Two small servomotors drive a robot's wrist through toothed belts. This pulley goes on both motor shafts and on one driven shaft, so a single part must suit all three.

- Shaft: 8 mm, with a 3 mm wide key that stands 1.2 mm above it; at least 11 mm of the key is straight.
- Belt: HTD 5M, 9 mm wide, 24 teeth on both pulleys.
- The pulley at the belt's other end is mounted facing the opposite way.
- Torque 0.32 N m steady, 0.96 N m peak, reversing; up to 6,000 rpm.
- It must not creep along the shaft, and must come off for service.
- Closed, dry room under a cover.
- Three per robot, 1,200 a year.

At 0.96 N m the belt pulls with only 50 N and the key presses on its slot with less than 20 MPa, so aluminium 6061-T6 is strong enough and keeps the inertia low at 6,000 rpm. The body is turned and the 24 round-bottomed grooves are milled.

The toothed part is 10 mm wide for the 9 mm belt and 37.06 mm across. It has one flange, 42 mm across and 1.2 mm thick. Since the two pulleys of a belt face opposite ways, their flanges guard opposite edges, and the other side stays open to slip the belt on.

A set screw under the belt would spoil a tooth, so I add a 22 mm hub, 6 mm long, beside the flange. Its M3 screw bears on the key and stops the pulley from creeping. The whole is 17.2 mm long.

The part in CadQuery (millimetres):

```python
"""Wrist pulley."""

import math
import cadquery as cq

shaft = 8
key = 3
keyway_depth = 1.4
belt_pitch = 5
belt_line = 0.57
wrist_pulley_teeth = 24
pulley_face = 10
groove_width = 3.1
groove_depth = 2.15
pulley_flange = 1.2
wrist_hub_d, wrist_hub, wrist_flange_d = 22, 6, 42
wrist_teeth_z = wrist_hub + pulley_flange
pulley_length = wrist_teeth_z + pulley_face
pulley_d = round(wrist_pulley_teeth * belt_pitch / math.pi - 2 * belt_line, 2)
edge = 0.3
set_screw_d = 3

hub = cq.Workplane("XY").circle(wrist_hub_d / 2).extrude(wrist_hub).faces("<Z").edges().chamfer(edge)
flange = (
    cq.Workplane("XY", origin=(0, 0, wrist_hub))
    .circle(wrist_flange_d / 2)
    .extrude(pulley_flange)
    .edges("%CIRCLE")
    .chamfer(edge)
)
rim = (
    cq.Workplane("XY", origin=(0, 0, wrist_teeth_z))
    .circle(pulley_d / 2)
    .extrude(pulley_face)
    .faces(">Z")
    .edges()
    .chamfer(edge)
)

piece = (
    hub.union(flange)
    .union(rim)
    .faces(">Z")
    .workplane(origin=(0, 0, pulley_length))
    .hole(shaft)
    .edges("%CIRCLE")
    .edges(cq.selectors.RadiusNthSelector(0))
    .chamfer(edge)
)

# The round-bottomed grooves of an HTD 5M pulley, none of them on +X.
grooves = (
    cq.Workplane("XY", origin=(0, 0, wrist_teeth_z))
    .polarArray(pulley_d / 2, 180 / wrist_pulley_teeth, 360, wrist_pulley_teeth)
    .slot2D(2 * groove_depth, groove_width)
    .extrude(pulley_face + 1)
)

keyway = cq.Workplane("XY").box(
    shaft / 2 + keyway_depth, key, pulley_length, centered=(False, True, False)
)

# The set screw's hole, on +X.
set_screw = (
    cq.Workplane("YZ", origin=(shaft / 2 + 0.5, 0, wrist_hub / 2))
    .circle(set_screw_d / 2)
    .extrude((wrist_hub_d - shaft) / 2)
)

result = piece.cut(grooves).cut(keyway).cut(set_screw)
```
